Needed: the fixed lower contact of a 100 A, 12 kV drop-out fuse, 20,000 a year. It carries current from a cam on the hinged fuse tube to the line terminal.

Measure from the terminal bolt's axis on the underside of a 5 mm base plate: x toward the insulator's middle, z through the plate and out.

1. The line's conductor is clamped below the plate by an M10 bolt.
2. A window in the plate, 14 mm along x and 33 mm wide, is centred at x 25.
3. Beyond it is a steel cradle floor with its top at z 7.5, carrying a 0.6 mm spring strip that backs this part. Two 5 mm rivets at x 45, 15 mm apart, hold the stack.
4. The cradle's cheeks are 43 mm apart.
5. The tube's hinge is at x 52, z 71.5. Shut, the cam's centre is at x 72.2, z 56.8; its radius is 5 mm and its width 13 mm. It arrives from larger x and z.
6. Press the cam with about 27 N, and so that it tends to open.
7. Outdoor use.

The conductor is clamped below the plate and the cam works above it, so the leaf passes through the window in one piece. Current then never has to cross zinc or steel. Half-hard copper, 30 x 1 mm, carries 3.3 A/mm² at 100 A. Beside the two 5.5 mm rivet holes it is 5.3 A/mm² for a few millimetres. It is stamped and silver plated.

After the window it steps up on to the backing strip, then rises about 39 mm as a springy post to a pad 18 mm long. The pad slopes 38° to the plate. Its push therefore passes the hinge 7 mm off centre, and 27 N gives 0.19 N·m that helps the tube to fall.

The pad's far end curls down 45° for 7 mm, so the arriving cam meets a ramp and not an edge. At 30 mm wide, the leaf clears the cradle's cheeks by 6.5 mm each side.

CAD program (CadQuery, mm):

```python
"""Lower leaf. Here x starts at the insulator's middle and runs toward the terminal, against the brief's x:
the terminal bolt's axis is at x 238 and the plate's underside at z 66.5."""

from math import cos, radians, sin, tan
import cadquery as cq

SHED_D = (95, 79)
FITTING_FLAT = 19
AXIS_Z = SHED_D[0] / 2
HOLE_M10 = 11
PLATE_T = 5
PLATE_Z = AXIS_Z + FITTING_FLAT
PLATE_TOP = PLATE_Z + PLATE_T
LOWER_TERMINAL_X = 238
WINDOW_X = 213
CLIP_L = 28
CRADLE_T = 2.5
LEAF_W, LEAF_T, LOWER_LEAF_T, LEAF_R = 30, 1.2, 1, 4.5
BACKING_T, LOWER_BACKING_T, BACKING_R = 1, 0.6, 5
POST_X, PAD_ENDS, CURL_L, CURL_ANGLE = 183, (8, -10), 7, 45  # the lower leaf
LEAF_RIVET_X = 193
RIVET_PITCH = 15
RIVET_HOLE = 5.5
TRUNNION_AT = (186, 0, 138)
CAM_REACH = 30
CAM_R = 5
CAM_TILT = 54
PAD_SLOPE = 16
CAM = cq.Location(TRUNNION_AT) * cq.Location((0, 0, 0), (0, 1, 0), CAM_TILT)
PAD = (
    CAM
    * cq.Location((0, 0, CAM_R - CAM_REACH))
    * cq.Location((0, 0, 0), (0, 1, 0), -PAD_SLOPE)
    * cq.Location((0, 0, -CAM_R - LOWER_LEAF_T / 2))
)


def xz(frame, x=0, z=0):
    point = (frame * cq.Location((x, 0, z))).toTuple()[0]
    return point[0], point[2]


def polar(start, length, angle):
    return start[0] + length * cos(radians(angle)), start[1] + length * sin(radians(angle))


def strip(points, radii, t):
    """The edge view of bent strip, from a line and its bend radii."""
    sketch = cq.Workplane("XZ")
    # up the left side of the line, then back down the other
    for side, (ends, bends) in enumerate(((points, radii), (points[::-1], radii[::-1]))):
        line = [cq.Vector(*p) for p in ends]
        along = [(b - a).normalized() for a, b in zip(line, line[1:])]
        left = [cq.Vector(-d.y, d.x) * (t / 2) for d in along]

        start = line[0] + left[0]
        sketch = sketch.lineTo(start.x, start.y) if side else sketch.moveTo(start.x, start.y)
        for i, radius in enumerate(bends):
            reach = radius * tan(along[i].getAngle(along[i + 1]) / 2)
            a = line[i + 1] - along[i] * reach + left[i]
            b = line[i + 1] + along[i + 1] * reach + left[i + 1]
            sketch = sketch.lineTo(a.x, a.y).tangentArcPoint((b.x, b.y), relative=False)
        end = line[-1] + left[-1]
        sketch = sketch.lineTo(end.x, end.y)
    return sketch.close()


def round_ends(part, line, radius):
    """Rounds the four corners of a strip."""
    for x, z in (line[0], line[-1]):
        end = part.faces(cq.selectors.NearestToPointSelector((x, 0, z)))
        part = end.edges("<Y or >Y").fillet(radius)
    return part


UNDER_Z, FLOOR_Z = PLATE_Z - LOWER_LEAF_T / 2, PLATE_TOP + CRADLE_T + LOWER_BACKING_T + LOWER_LEAF_T / 2
LOWER_LEAF = [(LOWER_TERMINAL_X + CLIP_L / 2, UNDER_Z), (WINDOW_X + 2, UNDER_Z), (WINDOW_X - 2, FLOOR_Z), (POST_X, FLOOR_Z),
              *[xz(PAD, x) for x in PAD_ENDS], xz(PAD, *polar((PAD_ENDS[1], 0), -CURL_L, CURL_ANGLE))]  # inside the cradle
LEAF_BEND, BACKED_BEND = LEAF_R + LEAF_T / 2, BACKING_R + BACKING_T + LEAF_T / 2

part = strip(LOWER_LEAF, 2 * [LEAF_BEND] + 2 * [BACKED_BEND] + [LEAF_BEND], LOWER_LEAF_T).extrude(LEAF_W / 2, both=True)
part = round_ends(part, LOWER_LEAF, 3)

above = cq.Workplane("XY", origin=(0, 0, FLOOR_Z + LOWER_LEAF_T))
part = part.copyWorkplane(above).pushPoints([(LOWER_TERMINAL_X, 0)]).hole(HOLE_M10)
part = (
    part.copyWorkplane(above)
    .pushPoints([(LEAF_RIVET_X, side * RIVET_PITCH / 2) for side in (-1, 1)])
    .hole(RIVET_HOLE)
)

result = part
```
